A servo opens the cargo latch of a drone by swinging a pin through 255 degrees. Design what carries the pin.

Datum: the face of the servo's metal disc horn, on its axis; distances run away from the servo. The horn is 20 mm across, with M3 threads 7 mm either side of the axis. A fixed plate stands from 6.5 to 9.5 mm, with a reamed 5 mm hole on the axis and a curved slot for the pin. Four spacers, 6 mm across, run from the servo's ears to this plate; the nearest two stand with their centres 15.5 mm from the axis. The latch's claw lies from 9.8 to 17.8 mm, with a 4.1 mm slot that the pin drives. The pin is a hardened 4 mm dowel, 16 mm long, and must run at a radius of 8 mm.

The servo gives 1.1 N m, and 3.2 N m when stalled against the slot's end. Its own bearings are small and should not carry the pin's load. Rain. 60 a year.

Stalled, the servo puts 3.2 N m / 8 mm = 400 N on the pin. Hung on the horn alone, that force would bend the servo's output shaft. So the part is a disc with a journal that runs in the plate's 5 mm hole and takes the side load there.

Disc and journal are turned in one piece from 303 stainless, which cuts well and stands the rain. The disc is 24 mm across, which leaves 2 mm of metal outside the pin and 0.5 mm of air to the nearest spacers, and 4.5 mm thick. The journal is 4.9 mm and 4.8 mm long. It crosses the 2 mm gap and nearly all of the plate, and stops 0.5 mm short of the claw.

The pin's hole is reamed to 3.98 mm for a press fit. Two M3 screws hold the disc to the horn, set at right angles to the pin. Their heads are countersunk, because a 3 mm cap head would strike the plate.

CAD program (OpenSCAD, mm):

```openscad
// Latch crank. Its journal runs in the cheek, and keeps the pin's load off the servo's bearings.

$fn = 96;
eps = 0.01;

CLEAR_3 = 3.4;
SUNK_HEAD = 6.72;
CRANK_R = 8;
CRANK_D = 24;
CRANK_T = 4.5;
CRANK_PIN = 4;
CRANK_JOURNAL = 5;
CHEEK_T = 3;
CHEEK_IN = 4.3;
CHEEK_OUT = CHEEK_IN + CHEEK_T;
SERVO_SPACER = 20;
SERVO_EAR = 2.5;
HORN_CIRCLE = 14;
HORN_FACE = 16;
SERVO_Y = CHEEK_OUT + SERVO_SPACER + SERVO_EAR;
JOURNAL_L = SERVO_Y - HORN_FACE - CRANK_T - CHEEK_IN - 0.2;

// A body of revolution from [diameter, length] points.
module spun(points) {
    rotate_extrude()
        polygon([for (p = points) [p[0] / 2, p[1]]]);
}

CRANK_TIGHT = CRANK_PIN - 0.02;
JOURNAL_RUNS = CRANK_JOURNAL - 0.1;
CRANK_OUTSIDE = [
    [JOURNAL_RUNS - 0.8, CRANK_T + JOURNAL_L],
    [JOURNAL_RUNS, CRANK_T + JOURNAL_L - 0.4],
    [JOURNAL_RUNS, CRANK_T],
    [CRANK_D, CRANK_T],
    [CRANK_D, 0]
];

// A 90 degree countersunk screw hole, its head flush with the crank's face.
module horn_screw() {
    spun([
        [0, -eps],
        [CLEAR_3, -eps],
        [CLEAR_3, CRANK_T - (SUNK_HEAD - CLEAR_3) / 2],
        [SUNK_HEAD + 2 * eps, CRANK_T + eps],
        [0, CRANK_T + eps]
    ]);
}

module crank() {
    difference() {
        spun(concat([[0, CRANK_T + JOURNAL_L]], CRANK_OUTSIDE, [[0, 0]]));
        translate([CRANK_R, 0, -eps])
            cylinder(d = CRANK_TIGHT, h = CRANK_T + 2 * eps);
        for (s = [-1, 1])
            translate([0, s * HORN_CIRCLE / 2, 0])
                horn_screw();
    }
}

crank();
```
